The arm unit of our trainer rolls about a level axis so that its cranks stand upright or lie flat. This is the hollow shaft it rolls on. Positions run forward from the rear face of the arm frame's 8 mm end plate.

- Two bronze bushes, 43.94 mm bore, with 58 mm flanges whose outer faces lie at 20 and 88 mm.
- A retaining ring on the front end, with three M4 screws on a 36 mm circle.
- A lever's steel point at 44 mm, pressing in radially: a 60 degree cone, 6 mm at its tip and 10 mm at its root. It must lock the unit in three positions 90 degrees apart.
- Three cables, 7, 5 and 3.5 mm, pass through.

A patient leaning with 500 N acts 92 mm behind the datum and 107 mm to one side. Quantity is 300 a year.

Twist sets the lock: 500 N × 107 mm = 53.5 N m. I let the lever's cone seat 3 mm deep in coned sockets, which hold by form. The force there is about 2.6 kN on some 23 mm², or 113 MPa, about half of what S235 stands.

The spigot is turned from thick-walled tube. A 44 mm seat, 8 mm long, goes into the end plate for welding. A 58 mm shoulder, 12 mm thick, then bears on the first bush's flange. The journal is 43.85 mm, which leaves 0.09 mm of play, and ends at 88.2 mm so that the retaining ring leaves 0.2 mm endwise.

The 28 mm bore takes the cables and still leaves a wall of almost 8 mm for the sockets and the M4 threads. Bending is mild: 500 N × 112 mm at the first bush gives 8 MPa.

The part in FreeCAD (millimetres):

```python
"""Spigot."""

import math

import FreeCAD as App
import Part
from FreeCAD import Vector

PITCH = {3: 0.5, 4: 0.7, 5: 0.8, 6: 1, 8: 1.25, 10: 1.5, 12: 1.75}  # ISO metric coarse


def sin(a):
    return math.sin(math.radians(a))


def cos(a):
    return math.cos(math.radians(a))


def tan(a):
    return math.tan(math.radians(a))


def polar(r, a):
    return r * cos(a), r * sin(a)


SWIVEL = 90  # to each side of the position drawn
BLOCK_X = -2
BLOCK_L = 64
LEVER_X = 20
STUD_TIP = (6, 10)
LOCK_R = 18.9
LOCK_CONE = 60
LOCK_HOLE = 5
TIP_L = (STUD_TIP[1] - STUD_TIP[0]) / 2 / tan(LOCK_CONE / 2)
END_PLATE_X, END_PLATE_T = -24, 8
SPIGOT_L = BLOCK_X + BLOCK_L + 2.2 - END_PLATE_X
SPIGOT = [(44, END_PLATE_T), (58, BLOCK_X - 2 - END_PLATE_X), (43.85, SPIGOT_L)], [(28, SPIGOT_L)]
RING_PCD = 36


def bolt_circle(pcd, count, start=0):
    return [polar(pcd / 2, start + k * 360 / count) for k in range(count)]


def revolved(points):
    """Solid of revolution about Z from the radius and height of each corner."""
    corners = [Vector(r, 0, z) for r, z in points]
    face = Part.Face(Part.makePolygon(corners + corners[:1]))
    return face.revolve(Vector(0, 0, 0), Vector(0, 0, 1), 360)


def drills(places, top, d, depth):
    """What the holes of a piece take away. A blind thread has three pitches of core hole and the drill's point below it."""
    core, deep = (d - PITCH[d]) / 2, depth + 3 * PITCH[d]
    shape = [(0, -0.5), (d / 2, -0.5), (d / 2, depth), (core, depth), (core, deep), (0, deep + core / tan(59))]
    tool = revolved([(r, -z) for r, z in shape])
    return [tool.translated(Vector(x, y, top)) for x, y in places]


def steps(rows, lead=0.5, inside=False):
    """Radius and height of each corner of a turned outside or bore, with a lead-in at both ends."""
    points, z, way = [], 0, lead if inside else -lead
    for d, end in rows:
        points += [(d / 2, z), (d / 2, end)]
        z = end
    (r0, z0), (r1, z1) = points[0], points[-1]
    return [(r0 + way, z0), (r0, z0 + lead), *points[1:-1], (r1, z1 - lead), (r1 + way, z1)]


def turned(outside, inside):
    return revolved(steps(outside) + steps(inside, inside=True)[::-1])


spigot = turned(*SPIGOT)
tools = drills(bolt_circle(RING_PCD, 3, 30), SPIGOT_L, 4, 9)
for turn in (-SWIVEL, 0, SWIVEL):
    out = Vector(*polar(1, 180 + turn), 0)
    centre = Vector(0, 0, LEVER_X - END_PLATE_X)
    tools.append(Part.makeCylinder(LOCK_HOLE / 2, LOCK_R / 2, centre + out * (LOCK_R / 2), out))
    tools.append(Part.makeCone(STUD_TIP[0] - STUD_TIP[1] / 2, STUD_TIP[1] / 2, 2 * TIP_L, centre + out * (LOCK_R - TIP_L), out))
for tool in tools:
    spigot = spigot.cut(tool)

result = spigot
Part.show(result)
```
